A survey drone hovers nose up and cruises with its back up, and its satellite antennas must see the sky both ways. Each of the two needs a bracket inside the wing root: 120 a year.

The datum is the axis of the main spar, midway between two ribs. Sizes are in mm.

- Spar: a 22 diameter tube along the span. Nothing may be drilled in it.
- Ribs: inner faces 63.5 apart, 3 thick. Each has a 4.3 hole, 15.5 from the spar's axis toward the belly.
- Antenna: 36 x 36 x 8, flat-backed, 20 g.
- Room: 90 toward the nose. Toward the back, where the antenna lies, 33 at its middle and 28 at its outboard edge.
- Ribs and bracket are threaded onto the spar from its end.
- A 4 g landing puts 0.8 N on the antenna. Its angle must not shift in service.

With nose and back each taking a turn at pointing up, the fair angle is halfway: the antenna's face is tilted 45 degrees, so it is about that far off the vertical in both. The face sits 48 ahead of the spar and 7 toward the back, which keeps the antenna inside its room.

A collar 12 long with a 22.3 bore slides onto the spar, so no hole is needed. Glue alone would leave the angle to the fitter's eye. A cross bar therefore runs from rib to rib, and a peg of 4 diameter at each end enters the rib's hole and sets the angle as the ribs close up.

The load is under 1 N, so the rest is light: a 1.6 web from the collar to a 36 x 36 pad, 1.4 thick, that the antenna is glued to.

Collar, bar and tilted pad lie in three directions. In PA12 powder they print as one piece.

The part in CadQuery (millimetres):

```python
"""Antenna bracket. Sits on the spar, pegged between two ribs, and tilts a satellite antenna halfway between nose and back."""

import math
import cadquery as cq

BOND = 0.15
PLAY = 2 * BOND  # of a laser-cut slot or a printed socket
PLY = 3
SPAR_Y = 3
SPAR_Z = 500
SPAR_D = 22
BAY_RIB_X = 121.5
ROOT_RIB_X = 188
PEG_D, PEG_OUT = 4, 15.5
ANTENNA_AT, ANTENNA_TILT, PATCH = ((BAY_RIB_X + ROOT_RIB_X) / 2, 10, 548), 45, (36, 36, 8)

ANTENNA_FACE = cq.Plane(
    origin=(0, ANTENNA_AT[1] - SPAR_Y, ANTENNA_AT[2] - SPAR_Z),
    xDir=(1, 0, 0),
    normal=(0, math.sin(math.radians(ANTENNA_TILT)), math.cos(math.radians(ANTENNA_TILT))),
)

half = (ROOT_RIB_X - BAY_RIB_X - PLY - BOND) / 2
foot = [ANTENNA_FACE.toWorldCoords((0, y, -1)) for y in (14, -14)]

collar = cq.Workplane("YZ").circle(SPAR_D / 2 + 1.6).extrude(6, both=True)
web = (
    cq.Workplane("YZ")
    .polyline([(-8, 0), (8, 0)] + [(p.y, p.z) for p in foot])
    .close()
    .extrude(0.8, both=True)
)
plate = (
    cq.Workplane(ANTENNA_FACE)
    .workplane(offset=-1.4)
    .placeSketch(cq.Sketch().rect(*PATCH[:2]).vertices().fillet(4))
    .extrude(1.4)
)
bar = cq.Workplane("YZ", origin=(0, -PEG_OUT, 0)).circle(PEG_D / 2 + 1.3).extrude(half, both=True)
pegs = cq.Workplane("YZ", origin=(0, -PEG_OUT, 0)).circle(PEG_D / 2).extrude(half + PLY, both=True)
spar = cq.Workplane("YZ").circle((SPAR_D + PLAY) / 2).extrude(7, both=True)

result = collar.union(web).union(plate).union(bar).union(pegs).cut(spar)
```
